The sound recorder of a small robot needs a circuit board that stands on edge in a narrow tower. Its space is 10.5 mm wide between two wooden panels and 65.7 mm high from the bottom of a 1.9 mm wide slot in the floor, which is 2 mm deep and takes a board up to 48 mm long. From the slot's front end, the right-hand panel stops at 37.5 mm, so only the board behind that line can be reached with a soldering iron from the right. Eleven leads arrive from behind: two for a lamp above, five for the controller, two for a microphone below and two for a loudspeaker. Lamp and microphone leads are thin, 1.1 and 0.8 mm over their insulation, and get pulled during assembly. The yearly need is 50.

Access decides this layout: the leads must be soldered, and later resoldered, with the tower standing. An etched FR4 board 1.6 mm thick fits the slot with 0.3 mm to spare.

It uses the slot's full 48 mm and is 52 mm high, which leaves 13.7 mm free above it. All eleven lead holes, 1 mm across, stand in one column 44.5 mm from the front. That is 7 mm behind the panel's edge, where an iron can reach. They are at least 3 mm apart, and their order from top to bottom is lamp, controller, microphone, loudspeaker, so the lamp's leads leave upward and the microphone's low down.

The four thin leads each pass first through a 1.4 mm hole, 3 mm in front of their joint. A pull is then taken by the board's edge in that hole and not by the solder.

The part in FreeCAD (millimetres):

```python
"""Recorder board, drawn lying flat: x runs rearward from its front edge, y upward from its lower edge in the slot, z toward the left-hand panel."""

import FreeCAD as App
import Part
from FreeCAD import Vector

PCB_T = 1.6
RECORDER = (48, 52)
RECORDER_PADS = {"lamp": [(44.5, 48.5), (44.5, 45.5)], "controller": [(44.5, 28 + 3 * k) for k in range(5)],
                 "microphone": [(44.5, 22), (44.5, 19)], "speaker": [(44.5, 14), (44.5, 11)]}
RECORDER_HOLES = [(41.5, y) for _, y in RECORDER_PADS["lamp"] + RECORDER_PADS["microphone"]]  # these leads are threaded through, which takes the pull off their joints
WIRE_HOLE = 1
THREAD_HOLE = 1.4

board = Part.makeBox(*RECORDER, PCB_T)
holes = [Part.makeCylinder(WIRE_HOLE / 2, PCB_T + 2, Vector(x, y, -1)) for x, y in sum(RECORDER_PADS.values(), [])]
holes += [Part.makeCylinder(THREAD_HOLE / 2, PCB_T + 2, Vector(x, y, -1)) for x, y in RECORDER_HOLES]

result = board.cut(holes)
Part.show(result)
```
